Hold a worm's shaft, 12 mm thick between its bearings, beside a 205.7 mm wheel, on a bracket's flat top, so that it swings 6° out of mesh on the bracket's upright 12 mm pin, can be set from the front to 0.04 mm of backlash, and can then be clamped. With x along the worm from the wheel's axis, the worm's axis lies 114.9 mm out and 25 mm up; 6900 bearings (22 mm outside) sit at x = 27 to 39, a 7000 pair (26 mm) at 72 to 88, a 42 mm coupling tube joins at 91 by four M4 screws on a 34 mm circle, 45° off the upright, the pin stands at 49.5 and 102.5 mm out, a lug at x = 76 to 95 faces outward 81.8 mm out, and a stop screw points at the wheel at x = 76, 4 mm below the bracket's top, into a 10 mm hole 107.1 mm out that leaves room for what it stops. The bracket's 9 mm hole for a clamping screw is at x = 69.6 and 93.9 mm out. The wheel and its 203 mm scale reach 37 mm up, stall puts 1.2 kN along the worm and 1.2 kN across the 6900s, bakes reach 150 °C, and 60 are needed yearly.

All the bearing seats are bored from the coupling's end, so they share one axis: 26 mm for the pair, 23 mm as a passage, then 22 mm for the 6900s. The pin's hole cuts into the passage, and the pin clears the 12 mm shaft by 0.4 mm, so the shaft and its bearings go in before the housing goes on the pin. At stall the pair's shoulder sees 1,200/(π/4 x (26² - 23²)) = 10 MPa, so 6061-T6 is strong enough and saves mass. It is milled, then anodised with its seats masked.

The wheel's side is hollowed to 105 mm radius, both for the meshed and the swung position. That leaves too little metal round the pin's 18 mm upper bush, so the top 9 mm reaches in to 101.5 mm, 1 mm above the scale. A 14 mm hole takes the lower bush.

An M4 x 0.5 thread at the back holds a screw that pushes on the lug and swings the worm in; its key enters by a slot from the front. A peg pressed into the underside meets the stop screw, which fixes the backlash. An M6 thread beneath takes the clamping screw.

The part in build123d (millimetres):

```python
"""Worm housing. The origin is on the wheel's axis at the bracket's top, and -y is outward; heights named _Z or _TOP count from 17 mm lower."""

from math import asin, cos, degrees, radians
from build123d import *

PITCH = {2: 0.4, 2.5: 0.45, 3: 0.5, 4: 0.7, 6: 1, 8: 1.25}
CORE = {2: 1.6, 2.5: 2.05, 3: 2.5, 4: 3.3, 6: 5, 8: 6.8}
EDGE = 0.5
RING_Z = 17
AXIS_Z = 42
MODULE = 2.5
TEETH = 80
WORM_PD = 29
LEAD_ANGLE = degrees(asin(MODULE / WORM_PD))
WHEEL_PD = MODULE * TEETH / cos(radians(LEAD_ANGLE))
CENTRES = (WHEEL_PD + WORM_PD) / 2
HOUSING_X0, HOUSING_X1, HOUSING_FRONT, HOUSING_BACK, HOUSING_TOP = 26, 91, -138, -86, 64
NOSE_X, NOSE_Y, EAVE_R, EAVE_Z, HOLLOW_R = 40, -131, 101.5, 55, 105
PIVOT = (49.5, -102.5)
BUSH_D = 18
BUSH_L = 5
LINER_D = 14
SLOT_W, SLOT_H, SLOT_MOUTH = 4.5, 8, 10
SWING = 6  # the worm is then 0.6 clear of the teeth, and the wheel turns by hand
SET_X = 83
SET_Z = 21.5
SET_TAP = 12
PEG = (76, -108.5)
PEG_D = 6
PEG_HOLE = 5.97
PEG_DEEP = 9
LOCK = (70, -95)
LOCK_TAP = 16


def swung(at, angle):
    """Where a point of the housing lies when it is swung out by angle."""
    return (Pos(*PIVOT) * Rot(Z=angle) * Pos(Vector(at) - Vector(PIVOT))).position


BEARING_D, BEARING_W, BEARING_XS, PASSAGE_D = 22, 6, (27, 33), 23
THRUST_D = 26
THRUST_XS = (72, 80)
COLLAR_X = BEARING_XS[1] + BEARING_W
PASSAGE_X = COLLAR_X + 1
FACE_CIRCLE = 34
FACE_TAP = 12
FACE_SCREWS = PolarLocations(FACE_CIRCLE / 2, 4).locations
UP = (Align.CENTER, Align.CENTER, Align.MIN)
FLIP = Rot(X=180)


def tapped(d, depth):
    """A blind thread; its core hole goes three pitches deeper."""
    CounterBoreHole(CORE[d] / 2, d / 2, depth, depth + 3 * PITCH[d])


def housing_outline(inner, swings=(0,)):
    with BuildSketch() as outline:
        Polygon((HOUSING_X0, NOSE_Y), (NOSE_X, HOUSING_FRONT), (HOUSING_X1, HOUSING_FRONT), (HOUSING_X1, HOUSING_BACK),
                (HOUSING_X0, HOUSING_BACK), align=None)
        with Locations(*[swung((0, 0), -angle) for angle in swings]):
            Circle(inner, mode=Mode.SUBTRACT)
    return outline.sketch


def key_slot():
    """The key reaches the mesh screw along this slot."""
    with BuildSketch() as slot, Locations((SET_X, (HOUSING_FRONT - SLOT_W + HOUSING_BACK - SET_TAP) / 2)):
        SlotOverall(HOUSING_BACK - SET_TAP - HOUSING_FRONT + SLOT_W, SLOT_W, rotation=90)
    return slot.sketch


top = HOUSING_TOP - RING_Z
with BuildPart() as housing:
    extrude(housing_outline(HOLLOW_R, (0, SWING)), top)  # room for the wheel, in mesh and swung out
    extrude(Pos(Z=top) * housing_outline(EAVE_R), EAVE_Z - HOUSING_TOP)
    with Locations(Pos(HOUSING_X1, -CENTRES, AXIS_Z - RING_Z) * Rot(0, 90, 45)):
        CounterBoreHole(BEARING_D / 2, PASSAGE_D / 2, HOUSING_X1 - PASSAGE_X)
        Hole(THRUST_D / 2, HOUSING_X1 - THRUST_XS[0])
        with Locations(*FACE_SCREWS):
            tapped(4, FACE_TAP)
    with Locations((*PIVOT, top)):
        CounterBoreHole(LINER_D / 2, BUSH_D / 2, BUSH_L + EDGE)
    with Locations(Pos(*LOCK) * FLIP):
        tapped(6, LOCK_TAP)
    with Locations(Pos(*PEG) * FLIP):
        CounterBoreHole(PEG_D / 2 - 0.1, PEG_HOLE / 2, PEG_DEEP + EDGE, PEG_DEEP + 1.5)
    extrude(key_slot(), SLOT_H, mode=Mode.SUBTRACT)
    with Locations(Pos(SET_X, HOUSING_FRONT, SET_Z - RING_Z) * Rot(X=-90)):
        Cone(SLOT_MOUTH / 2, 0, SLOT_MOUTH / 2, align=UP, mode=Mode.SUBTRACT)
        Hole(4 / 2)

result = housing.part
```
